This part holds a 60,000 rpm pump rotor's lower bearing with its oil, and comes out downwards as one unit. It enters a 44 mm bore and is screwed, over a 1 mm shim, up against a face with six M4 threads on 57 mm, within a 70 mm recess; heights are from that face. A bearing holder 31.8 mm across and 8.5 tall, underside at 23.5, must float 0.1 mm sideways and 0.15 up and down above a retainer (M35x1, 7.5 thick); a lifted 22 mm bearing must be stopped too, and a 10 mm shaft passes out above. Under the retainer lie felts 35.5 mm across, 22 mm high in all, then a cover with a spigot 35.8 mm across and 2.5 high, on three of the M4 screws; O-rings 40x2 (bore) and 36x2 (cover) keep air out of the vacuum, and 1,500 a year are needed.

All the seats lie on one axis, so this is a turned piece; 6061 also leads the bearing's heat away to the bore round it.

The holder's bore is 32 mm and 8.8 mm high, which gives exactly the 0.1 and 0.15 mm of float. Oil fills that gap and damps. A roof with an 11 mm hole for the shaft closes the top. It reaches in over the bearing's outer ring and so stops a lifted rotor; a 19.5 mm recess in it catches thrown oil.

Below are the M35x1 thread with its relief and a 36 mm sump for the felts. The body is 43.96 mm across, with a 41 mm groove that squeezes its O-ring by 25%; the cover's recess does the same.

The 69 mm flange has six 4.5 mm holes. Three are counterbored, so that the cartridge stays up when the cover comes off. Three M4 jacking holes between them push it out against the O-ring's grip.

The part in OpenSCAD (millimetres):

```openscad
// Cartridge, upright as fitted. z = 0 is its flange's underside, 9 below the face with the M4 threads.
// RECESS_Z, BEARING_Z, SHAFT_Z, SUPPORT_Z and CARTRIDGE_Z are heights from the pump's floor, 21 below that face.

$fn = 180;
eps = 0.01;

M4 = [4, 0.7];
RETAINER_THREAD = [35, 1];
M4_CLEAR = 4.5;
M4_HEAD_D = 7.5;
M4_HEAD_H = 4.5;
FIT = 0.04;
CARTRIDGE_D = 44;
RECESS_Z = 21;
UNDER_PCD = 57;
UNDER_BOLTS = 6;  // cartridge and cover by turns
BEARING_W = 7;
BEARING_Z = 46;
SHAFT_Z = BEARING_Z + BEARING_W;
SUPPORT_D = 32;
SUPPORT_LIP = 1.5;
SUPPORT_LIP_D = 19.5;
TRAVEL = 0.15;
SUPPORT_Z = BEARING_Z - SUPPORT_LIP;
LID_D = 69;
CARTRIDGE_FLANGE = 8;
CARTRIDGE_H = 45;
SUMP_D = 36;
COVER_SPIGOT = 2.5;
ROOF_HOLE = 11;
OIL_TRAP = [SUPPORT_LIP_D, 1.5];
JACK_HOLES = 3;  // the cover's screws jack the cartridge out
COVER_GLAND = [41.5, 1.5];
CARTRIDGE_GROOVE = [41, 2.65];
CARTRIDGE_GROOVE_Z = 13;
RETAINER_RELIEF = [35.4, 2.5];
PAD_T = 5;
PADS = 4;
WICK_T = 2;
SHIM_T = 1;
CARTRIDGE_Z = RECESS_Z - SHIM_T - CARTRIDGE_FLANGE;
SUMP_H = COVER_SPIGOT + PADS * PAD_T + WICK_T;
SEAT_Z = SUPPORT_Z - TRAVEL - CARTRIDGE_Z;
ROOF_Z = SHAFT_Z + TRAVEL - CARTRIDGE_Z;
TRAP_Z = ROOF_Z + OIL_TRAP[1];

// A turned piece as [diameter, z]: along the bottom, up the outside, down the bore. A third number is a chamfer.
function section(points) =
    let (n = len(points))
    [for (k = [0 : n - 1])
        let (p = points[k])
        each len(p) == 2 ? [p] :
            [for (q = [points[(k + n - 1) % n], points[(k + 1) % n]])
                let (share = p[2] / norm([(q[0] - p[0]) / 2, q[1] - p[1]]))
                [p[0] + (q[0] - p[0]) * share, p[1] + (q[1] - p[1]) * share]]];

CARTRIDGE = section([
    [COVER_GLAND[0], 0],
    [LID_D, 0, 0.5],
    [LID_D, CARTRIDGE_FLANGE, 0.5],
    [CARTRIDGE_D - FIT, CARTRIDGE_FLANGE],
    [CARTRIDGE_D - FIT, CARTRIDGE_H, 1],
    [ROOF_HOLE, CARTRIDGE_H],
    [ROOF_HOLE, TRAP_Z],
    [OIL_TRAP[0], TRAP_Z],
    [OIL_TRAP[0], ROOF_Z],
    [SUPPORT_D, ROOF_Z],
    [SUPPORT_D, SEAT_Z, 0.3],
    [RETAINER_RELIEF[0], SEAT_Z],
    [RETAINER_RELIEF[0], SEAT_Z - RETAINER_RELIEF[1]],
    [RETAINER_THREAD[0], SEAT_Z - RETAINER_RELIEF[1]],
    [RETAINER_THREAD[0], SUMP_H],
    [SUMP_D, SUMP_H],
    [SUMP_D, COVER_GLAND[1]],
    COVER_GLAND
]);

module revolved(contour) {
    rotate_extrude()
        polygon([for (p = contour) [p[0] / 2, p[1]]]);
}

module ring(bore, outside, z0, z1) {
    revolved([[bore, z0], [outside, z0], [outside, z1], [bore, z1]]);
}

module circle_of(d, count, start = 0) {
    for (k = [0 : count - 1])
        rotate([0, 0, start + 360 * k / count])
            translate([d / 2, 0, 0])
                children();
}

module hole(d) {
    translate([0, 0, -eps])
        cylinder(d = d, h = CARTRIDGE_H + 2 * eps);
}

difference() {
    revolved(CARTRIDGE);

    circle_of(UNDER_PCD, UNDER_BOLTS)
        hole(M4_CLEAR);

    ring(CARTRIDGE_GROOVE[0], LID_D, CARTRIDGE_GROOVE_Z, CARTRIDGE_GROOVE_Z + CARTRIDGE_GROOVE[1]);

    circle_of(UNDER_PCD, UNDER_BOLTS / 2)
        translate([0, 0, -eps])
            cylinder(d = M4_HEAD_D, h = M4_HEAD_H + eps);

    circle_of(UNDER_PCD, JACK_HOLES, 30)
        hole(M4[0]);
}
```
